An underground loader steers by two hydraulic cylinders, and each end of each cylinder is held by an upright pin in a fork of two heavy plates. The pin is fixed at its upper end, and this part supports its lower end. The pin is 79.7 mm in diameter. With the middle of the cylinder's eye as datum, the eye reaches 64 mm down and needs 1 mm of play. The lower plate lies from 87 to 167 mm down in one frame and from 87 to 147 in the other, and one part must suit both. The pin's tip ends 173 mm down. A cylinder pushes with up to 442 kN, shared by both ends of the pin, in mud and water. Forty are needed a year.

Half of 442 kN is 221 kN on this end of the pin. A plate of 60 mm alone would carry it at 221,000 / (80 × 60) = 46 MPa, so I weld a longer ring into the plate. It is 104 mm long, from 65 to 169 mm below the datum, and brings the pressure down to 27 MPa. That length also stands 22 mm proud of either plate on the upper side, which gives room there for a weld all round. Below, it stands out by 2 mm or more, which leaves a face to machine.

It is turned from S355 hollow bar with a smaller bore, and is 190 mm outside and 80 inside when finished. The wall of 55 mm keeps the weld's heat away from the bore. Welding still moves it, so the ring goes in with 2 mm of stock in the bore and on the faces. It is then bored in line with the fork's upper boss and faced. Chamfers of 2 mm at both ends lead the pin in. The eye has no threads, since the pin is held at its upper end.

The model, in CadQuery:

```python
"""Steering eye, as bored and faced; z = 0 is its upper face, 65 mm below the middle of the cylinder's eye."""

import cadquery as cq

BOSS_L = 104
STEERS = dict(pin=80, boss=190, length=BOSS_L)


def ring_section(outside, inside, length, edge=2):
    """Half the section of a ring from z = 0 down, with lead-in chamfers."""
    ro, ri = outside / 2, inside / 2
    return cq.Workplane("XZ").polyline([
        (ri + edge, 0), (ri, -edge), (ri, edge - length), (ri + edge, -length),
        (ro - edge, -length), (ro, edge - length), (ro, -edge), (ro - edge, 0),
    ]).close()


size = STEERS

result = ring_section(size["boss"], size["pin"], size["length"]).revolve(360, (0, 0, 0), (0, 1, 0))
```
